On the inspection head a camera looks forward through a long lens, while light and window sit much nearer to the weld. I want the piece that carries them there and keeps stray light out; 800 a year.

At the rear is the camera mount: a shoulder 100 across, then a spigot 94.7 across and 16 long, with four M3 threads round it, 8 from the shoulder and at 45° to the vertical. At the front, 272 from that shoulder, the hood's socket ends; it is 100.3 wide, takes the last 12 mm and is bonded on. Hood, light and window weigh about 1 kg.

The lens is 50 across at most. One loose turn of the light's lead, 76 across, lies round it. Technicians take this piece off to focus, then put it back in the same place.

The two neighbours ask for a straight tube, so it is one: drawn 6061, 100 x 2.5, sawn to 272. The 95 mm bore slides over the spigot with 0.15 mm all round and leaves room for the loose turn of lead. That holds at nominal size only: a drawn tube this wide may be some 0.2 mm off in diameter, and its wall and roundness add to that, which can use up the 0.3 mm of play in spigot and socket. So after sawing, the rear 17 mm are bored to 95.0 wherever they are tighter, and the front 12 mm turned to 100.0 wherever they are larger. One kilogram at the front is a small load for this section, so the wall follows from the screws.

Those are four countersunk M3, 8 mm from the rear end. Their cones are 1.7 deep, which leaves about 0.8 mm of the 2.5 mm wall under the heads. They lie flush, and they centre the tube as they tighten, so it returns to its place after focusing. The holes are drilled in a jig to match the mount.

The front end stays plain for the bond. Black anodising, inside as well, keeps reflections away from the lens.

The model, in build123d:

```python
"""Barrel."""

import math
from typing import NamedTuple
from build123d import *

EDGE = 0.3  # broken edge and lead-in
DRILL_POINT = 140
PITCH = {2.5: 0.45, 3: 0.5, 4: 0.7, 5: 0.8, 6: 1, 8: 1.25, 12: 1.5}
CLEARANCE = {2.5: 2.9, 3: 3.4, 4: 4.5, 5: 5.5, 6: 6.6, 8: 9, 10: 11}
SUNK_HEAD = {2.5: 5.6, 3: 6.72, 4: 8.96, 5: 11.2}


def polar(radius, angle):
    return radius * math.cos(math.radians(angle)), radius * math.sin(math.radians(angle))


def slope(angle):
    return math.tan(math.radians(angle))


class Screws(NamedTuple):
    """Screws spaced evenly on a circle."""

    count: int
    thread: float
    length: float
    circle: float
    start: float = 0

    @property
    def angles(self):
        return [self.start + 360 * k / self.count for k in range(self.count)]

    @property
    def spots(self):
        return [polar(self.circle / 2, angle) for angle in self.angles]


class Holes(NamedTuple):
    """Like holes in one face, whose normal points out of the metal."""

    name: str
    face: Plane
    spots: list
    d: float
    depth: float
    kind: str = "through"  # or "flat", "reamed", "tapped", "tapped through"
    counterbore: tuple = ()  # diameter, depth
    countersink: float = 0
    fine: float = 0  # a pitch other than the coarse one

    @property
    def pitch(self):
        return self.fine or PITCH[self.d]

    @property
    def drill(self):
        return self.d - self.pitch if self.kind.startswith("tapped") else self.d - 0.2 if self.kind == "reamed" else self.d

    @property
    def drill_depth(self):
        return self.depth + (1.6 * self.pitch if self.kind == "tapped" else 1 if self.kind == "reamed" else 0)


HEAD_FRONT = 140
BARREL = (100, 2.5)
BARREL_SCREWS = Screws(4, 3, 8, BARREL[0], 45)  # the barrel comes off to focus the lens
MOUNT_FLANGE = 4
MOUNT_SPIGOT = 16
HOOD_BACK = 404
HOOD_SOCKET = 12
BARREL_LENGTH = HOOD_BACK + HOOD_SOCKET - HEAD_FRONT - MOUNT_FLANGE


def side(x, z):
    """The plane that looks along +x, with its own x upward."""
    return Plane((x, 0, z), (0, 0, 1), (1, 0, 0))


def half_section(outside, inside=(), edge=EDGE):
    """Section of a round piece from its steps (diameter, from, to), rising along z; steps that don't meet are joined by a cone. Square outer corners are broken."""
    corners = [(d / 2, z) for d, *ends in outside for z in ends]
    corners += [(d / 2, z) for d, *ends in inside for z in ends][::-1] or [(0, corners[-1][1]), (0, corners[0][1])]
    corners = [Vector(p) for p, q in zip(corners, corners[1:] + corners[:1]) if math.dist(p, q) > 1e-6]
    turns = [(b, b - a, c - b) for a, b, c in zip(corners[-1:] + corners, corners, corners[1:] + corners[:1])]
    sharp = [at for at, u, v in turns if at.X > 0 and u.cross(v).Z > 0 and abs(u.dot(v)) < 1e-6 and min(u.length, v.length) > 1.5 * edge]
    with BuildSketch(Plane.XZ) as section:
        Polygon(*corners, align=None)
        if edge and sharp:
            chamfer([v for v in section.vertices() if any((Vector(v) - at).length < 1e-6 for at in sharp)], edge)
    return section.sketch


def hole_section(h):
    rim = [(h.d / 2, 0)]
    if h.counterbore:
        rim = [(h.d / 2, -h.counterbore[1]), (h.counterbore[0] / 2, -h.counterbore[1]), (h.counterbore[0] / 2, 0)]
    if h.countersink:
        rim = [(h.d / 2, (h.d - h.countersink) / 2), (h.countersink / 2, 0)]
    floor = [(0, -h.depth)]
    if h.drill_depth > h.depth:
        floor = [(0, -h.drill_depth - h.drill / 2 / slope(DRILL_POINT / 2)), (h.drill / 2, -h.drill_depth), (h.drill / 2, -h.depth)]
    with BuildSketch(Plane.XZ) as section:
        Polygon(*floor, (h.d / 2, -h.depth), *rim, (0, 0), align=None)
    return section.sketch


def drill(holes):
    """Cuts the holes into the piece that is being built."""
    for h in holes:
        with BuildPart(mode=Mode.PRIVATE) as hole:
            revolve(hole_section(h), Axis.Z)
        with Locations(h.face), Locations(*h.spots):
            add(hole.part, mode=Mode.SUBTRACT)


def round_the_barrel(d, z):
    return [Plane(Rot(0, 0, angle) * side(d / 2, z).location) for angle in BARREL_SCREWS.angles]


def barrel_holes():
    thread = BARREL_SCREWS.thread
    return [Holes("barrel screw", face, [(0, 0)], CLEARANCE[thread], BARREL[1] + 0.5, countersink=SUNK_HEAD[thread]) for face in round_the_barrel(BARREL[0], MOUNT_SPIGOT / 2)]


outside = [(BARREL[0], 0, BARREL_LENGTH)]
inside = [(BARREL[0] - 2 * BARREL[1], 0, BARREL_LENGTH)]
edge = 0
holes = barrel_holes()

with BuildPart() as piece:
    revolve(half_section(outside, inside, edge), Axis.Z)
    drill(holes)

result = piece.part
```
